Four motor wires, each 1.2 mm thick, run along the upper slot of a pen plotter's beam. We need something to keep them in, 2,000 a year.

Take the middle of the beam's upper face as datum. The slot's mouth is 9.2 mm wide at the face and narrows at 45 degrees to 6.2 mm at 1.5 mm depth. It stays 6.2 mm to 1.8 mm depth, where the lips end. Behind them the slot is 11 mm wide, and its floor is 6.1 mm down. The beam is 326 mm long, with a plate across each end that is notched for the wires.

A carriage passes over the beam, so nothing may stand above the face. There is no load beyond the wires' own spring. The cover goes in after the wires and before the end plates.

One section along the whole length means an extruded strip, cut to 325 mm, which leaves 0.5 mm to each end plate. PVC is cheap and insulates.

The top is flush and 9 mm wide, and its sides follow the 45 degree mouth with 0.1 mm of play. Two legs, 0.9 mm thick at the tip, go down through the 6.2 mm gap. Each has a hook 0.6 mm wide that sits 0.1 mm below the lip and catches 0.5 mm under it. The strip slides in from the beam's end; its legs are too short to bend through the gap from above.

The legs end 3.4 mm down. That leaves 2.7 mm above the slot's floor for the wires, and the 4.2 mm channel between the legs gives them more room.

The model, in OpenSCAD:

```openscad
// Slot cover. The origin is the middle of the beam's upper face; y points up and z runs along the beam.

$fn = 96;

VEE = 9.2;
MOUTH = 6.2;
LIP = 1.8;
RAIL_X = 145;
BEARING_W = 5;
SHIM = 1;
STACK = 2 * BEARING_W + SHIM;
SPACER_L = 12.5;
STAND = SPACER_L + STACK / 2;  // from a plate to its wheels' middle
SIDE_X = RAIL_X + STAND;  // the side plates' inner faces

// The right half of an outline, followed by its mirror image.
function both_sides(corners) = concat(
    corners,
    [for (i = [len(corners) - 1 : -1 : 0]) [-corners[i][0], corners[i][1]]]
);

COVER_L = 2 * SIDE_X - 1;

// A flush strip whose two legs hook under the lips.
module cover_outline() {
    neck = MOUTH / 2 - 0.1;
    polygon(both_sides([
        [VEE / 2 - 0.1, 0],
        [neck, -1.5],
        [neck, -LIP - 0.1],
        [neck + 0.6, -LIP - 0.1],
        [neck, -LIP - 1.6],
        [neck - 0.9, -LIP - 1.6],
        [neck - 0.9, -1],
    ]));
}

module cover() {
    linear_extrude(height = COVER_L, center = true)
        cover_outline();
}

cover();
```
